Seal the cast cover on the left of a painting arm's shoulder. The housing behind it holds air at up to 70 mbar, and paint mist and solvent wipes reach the joint from outside.

Origin at the shoulder axis, x forward, y up. Both rims follow a taut band round two circles: one centred on the origin and one at (-50, -133). The housing's flat rim runs from 93 to 100 mm radius at the large circle and from 36 to 43 at the small one. The cover's rim is 5 mm wide and ends 0.5 mm further out.

Four M5 screws, tightened to 4 N m, pass through at 89 mm radius from the origin, at 150°, 50° and -40°, and at (-39, -163). The cover comes off for service and goes back on the same seal. It should leave a gap of about 1 mm. We need 300 a year.

Two machined rims and a low pressure need no more than a flat gasket. I cut it from 1.2 mm FKM sheet, which stands overspray and a solvent wipe. The screws squeeze it to about 1 mm: four M5 at 4 N m press with some 16 kN, or about 4 MPa under the cover's rim.

The land is 7 mm wide and fills the housing's rim. It ends 0.5 mm inside the cover's edge, so nothing sticks out to catch paint.

The screws lie inside the rim, with their centres 4 mm inward of the land. Each gets an ear with 4 mm of rubber round a 5.5 mm hole. The full land therefore passes outside every hole, and the ear seals the hole itself, which leads out through the cover under the screw's head. The ears also hold the gasket in place on the screws while the cover is offered up.

The model, in CadQuery:

```python
"""Shoulder gasket. Here the shoulder axis lies at (160, -475), x runs forward and y runs down."""

import math
import cadquery as cq

SHOULDER_X, SHOULDER_Z = 160, 475
GASKET_SHEET = 1.2
GASKET_LAND = 7
CLEARANCE = {3: 3.4, 4: 4.5, 5: 5.5, 6: 6.6, 8: 9, 10: 11, 12: 13.5}
BARREL_R = 103
SHOULDER = [(SHOULDER_X, SHOULDER_Z, BARREL_R), (110, 342, 46)]


def polar(r, angle, x=0, y=0):
    return (x + r * math.cos(math.radians(angle)), y + r * math.sin(math.radians(angle)))


def hull(circles, inset=0):
    """The outline of a taut band round circles (x, y, r), which are listed anticlockwise."""
    ways = [math.degrees(math.atan2(v - y, u - x) - math.acos((r - s) / math.hypot(u - x, v - y))) for (x, y, r), (u, v, s) in zip(circles, [*circles[1:], circles[0]])]
    arcs = [[polar(r - inset, ways[k - 1] + t * ((ways[k] - ways[k - 1]) % 360), x, y) for t in (0, 0.5, 1)] for k, (x, y, r) in enumerate(circles)]
    outline = cq.Workplane("XY").moveTo(*arcs[-1][2])
    for start, middle, end in arcs:
        outline = outline.lineTo(*start).threePointArc(middle, end)
    return outline.close()


def flipped(circles):
    """A side outline as a plane sees it that looks to the left."""
    return [(x, -z, r) for x, z, r in circles[::-1]]


outer = hull(flipped(SHOULDER), 3)
inner = hull(flipped(SHOULDER), 3 + GASKET_LAND)
points = [(x, -z) for x, z in [*[polar(89, a, *SHOULDER[0][:2]) for a in (150, 50, -40)], polar(32, -70, *SHOULDER[1][:2])]]
size = 5

lugs = cq.Workplane("XY").pushPoints(points).circle(CLEARANCE[size] / 2 + 4).extrude(GASKET_SHEET)
holes = cq.Workplane("XY").pushPoints(points).circle(CLEARANCE[size] / 2).extrude(GASKET_SHEET)
opening = inner.extrude(GASKET_SHEET).cut(lugs)

result = outer.extrude(GASKET_SHEET).cut(opening).cut(holes)
```
